In a robot hand's thumb, the middle segment is pulled shut by a rod and passes the movement on to the tip through a coupler inside it. Take the centre of its lower joint as datum, z toward the tip, y to the back.

Requirements:
- Lower joint: 3 mm pin along x; the neighbour between the cheeks measures 17.8 mm over its bush flanges.
- The pull rod and two side links share a 4 mm pin at y −6.9, z 1.2, with up to 700 N from the rod.
- Tip joint: z 38, along x, on bushes 4.5 mm in outer diameter with 1.2 mm flanges; the tip's fork is 13.8 mm wide inside.
- The coupler is 2 mm thick and runs from the lower neighbour to the tip, in front of the tip joint.
- A coil spring 10 mm across presses on the coupler with 15 to 24 N and needs a seat at the tip end.
- A rubber sleeve, 20 × 19 mm inside, is glued round the segment from z 11.5 to 30.5.
- 25 N from outside on the fingertip, 59 mm from the datum.
- Yearly need: 200.

The segment has to be hollow, since coupler and spring work inside it, and stiff enough for 25 N at the tip. I mill it from 7075 aluminium.

The lower end is a fork with an 18 mm gap, 0.1 mm clear on each side, in a body 22 mm wide. That leaves 2 mm cheeks, but the body's rounded front corners thin them to 0.9 mm at the front edge of the 4 mm pin's holes. Reckoned with 0.9 mm throughout, the pin presses on them under 700 N with 700 / (2 × 0.9 × 4) = 97 MPa, which the alloy still takes easily.

From the fork, a 13 mm bore gives the coupler room to swing, inside a barrel of 20 × 19 mm with at least 3 mm of wall. Its last 3 mm narrow to 10.4 mm and centre the spring, which stands on a 1.2 mm end wall. A slot 3.1 mm wide lets the coupler out through this wall. The tongue beyond is 11.2 mm wide, or 13.6 mm with both bush flanges, and so fits the tip's fork.

The part in FreeCAD (millimetres):

```python
"""Thumb middle segment."""

import math

import FreeCAD as App
import Part
from FreeCAD import Vector


def rect(radius, angle):
    return complex(radius * math.cos(angle), radius * math.sin(angle))


def polar(radius, degrees):
    return rect(radius, math.radians(degrees))


PLAY = 0.1
LEAD_IN = 0.2
AXLE, SHAFT = 3, 4  # joint pins, the pull rod's pin
BOND = 0.02
SEAT = {d: d + BOND for d in (AXLE, SHAFT)}


class BUSH:
    d = 4.5
    rim = 1.2


class THUMB:
    length = (48.5, 38, 35)
    lever = polar(7, 170)
    lever_pin = SHAFT
    half = 7.7
    collar2 = (22, -10.5, 10.5, 4.5, 6)
    floor2 = 7.6
    sleeve2 = (11.5, 30.5)
    barrel2 = (20, -9.5, 9.5, 8)
    bore2 = 13
    half2 = 5.6
    crown = 6

    class spring:
        d = 10


class SPRING_GUIDE:
    play = 0.4
    deep = 3


class COUPLER_WAY:  # for the coupler's eye, as the middle segment goes on
    d = 3.2
    y = -4.8


CHEEK = 4.6
END_WALL = 1.2
TIP_SLOT = 3
X = Vector(1, 0, 0)
Y = Vector(0, 1, 0)
Z = Vector(0, 0, 1)


def yz(place, x=0):
    return Vector(x, place.real, place.imag)


def xy(place, z=0):
    return Vector(place.real, place.imag, z)


def outline(*discs):
    """A face bounded by a belt round the discs."""
    discs = [(complex(c), r) for c, r in discs]
    runs = []
    for (a, ra), (b, rb) in zip(discs, discs[1:] + discs[:1]):
        out = (b - a) / abs(b - a) * rect(1, -math.acos(round((ra - rb) / abs(b - a), 12)))
        runs.append((a + ra * out, b + rb * out))
    edges = []
    for (centre, r), (_, start), (end, onward) in zip(discs, runs[-1:] + runs, runs):
        if r and abs(end - start) > 1e-6:
            turn = (end - centre) / (start - centre)
            sweep = math.atan2(turn.imag, turn.real) % math.copysign(math.tau, r)
            middle = centre + (start - centre) * rect(1, sweep / 2)
            edges.append(Part.Arc(xy(start), xy(middle), xy(end)).toShape())
        if abs(onward - end) > 1e-6:
            edges.append(Part.LineSegment(xy(end), xy(onward)).toShape())
    return Part.Face(Part.Wire(edges))


def polygon(*corners):
    return outline(*((c, 0) for c in corners))


def oblong(u0, u1, v0, v1, r=0, r_top=None):
    top = r if r_top is None else r_top
    discs = [(complex(u0 + r, v0 + r), r), (complex(u1 - r, v0 + r), r), (complex(u1 - top, v1 - top), top), (complex(u0 + top, v1 - top), top)]
    return outline(*(d for k, d in enumerate(discs) if abs(d[0] - discs[k - 1][0]) > 1e-6))


def cross_section(wide, front, back, r, r_back=None):
    return oblong(-wide / 2, wide / 2, front, back, r, r_back or r)


def along_x(face, start, end):
    solid = face.extrude(Z * abs(end - start))
    place = App.Placement(X * min(start, end), App.Rotation(Vector(1, 1, 1), 120))
    return solid.transformed(place.toMatrix())


def along_z(face, start, end):
    return face.translated(Z * start).extrude(Z * (end - start))


def drill(part, holes):
    """Cuts reamed and flat-bottomed holes, each profile turned from its side."""
    for kind, at, way, side, d, deep in holes:
        if kind == "ream":
            steps = [(d + 2 * LEAD_IN, -0.5), (d + 2 * LEAD_IN, 0), (d, LEAD_IN), (d, deep + 0.5), (0, deep + 0.5)]
        else:
            steps = [(d, -0.5), (d, deep), (0, deep)]
        points = [at + side * (size / 2) + way * z for size, z in [(0, steps[0][1])] + steps]
        profile = Part.Face(Part.makePolygon(points + points[:1]))
        part = part.cut(profile.revolve(at, way, 360))
    return part


def fork_gap(half):
    return oblong(-half, half, -20, 20, 0, 1.6)


def fork_side(front, back, floor, lever, pin):
    """The lower edge of a fork's cheeks, from front to back."""
    return [(complex(front - 1, floor), 0), (complex(front, floor - 1.3), 0), (lever, pin / 2 + 1.3), (0, CHEEK), (complex(back + 1, floor), 0), (complex(back + 1, floor + 1), 0)]


def second_holes(S):
    wide, joint = S.collar2[0], S.length[1] * 1j
    deep = S.sleeve2[1] - S.floor2 - END_WALL
    return [("flat", yz(COUPLER_WAY.y + S.floor2 * 1j), Z, Y, COUPLER_WAY.d, deep + END_WALL + 0.5),
            ("flat", yz(S.floor2 * 1j), Z, -Y, S.bore2, deep - SPRING_GUIDE.deep),
            ("flat", yz(S.floor2 * 1j), Z, -Y, S.spring.d + SPRING_GUIDE.play, deep),
            ("ream", yz(0j, wide / 2), -X, -Y, SEAT[AXLE], wide),
            ("ream", yz(S.lever, wide / 2), -X, -Y, SEAT[S.lever_pin], wide),
            ("ream", yz(joint, S.half2), -X, -Y, BUSH.d, 2 * S.half2)]


S = THUMB

joint, shoulder = S.length[1] * 1j, S.sleeve2[1] * 1j
wide, front, back, *_ = S.collar2
rear = joint - 6.5j

segment = along_z(cross_section(*S.collar2), -CHEEK, S.sleeve2[0])
segment = segment.fuse(along_z(cross_section(*S.barrel2), S.sleeve2[0], S.length[1] + S.crown)).removeSplitter()
segment = segment.common(along_x(outline(
    *fork_side(front, back, S.floor2, S.lever, S.lever_pin),
    (back + 1 + rear - 0.5j, 0), (rear + S.crown + 2 + 2.2j, -2),
    (joint + polar(S.crown - 3.5, -5), 3.5), (joint + polar(S.crown - 3.5, 60), 3.5), (joint, 3.4),
    (joint - 3.3 - 3.9j, -1.6), (shoulder - 5.5, 0), (shoulder + front - 1, 0)), -wide, wide))
segment = segment.cut(along_z(fork_gap(S.half + BUSH.rim + PLAY), -CHEEK, S.floor2))
for side in (1, -1):  # the tongue's flanks
    flank = polygon(shoulder - 15, shoulder - 2.5, joint - 5.2j + 1.5, joint - 5.2j + 15, joint + 15 + 9j, joint - 15 + 9j)
    segment = segment.cut(along_x(flank, side * S.half2, side * wide))
segment = segment.cut(along_z(oblong(-TIP_SLOT / 2 - 0.05, TIP_SLOT / 2 + 0.05, -20, 2.2, 0, TIP_SLOT / 2 + 0.05), S.sleeve2[1], S.length[1] + 9))
segment = segment.cut(along_z(oblong(-TIP_SLOT / 2 - 0.05, TIP_SLOT / 2 + 0.05, -6.2, 2.2, TIP_SLOT / 2 + 0.05), S.sleeve2[1] - END_WALL, S.length[1]))
segment = drill(segment.removeSplitter(), second_holes(S))

result = segment.removeSplitter()
Part.show(result)
```
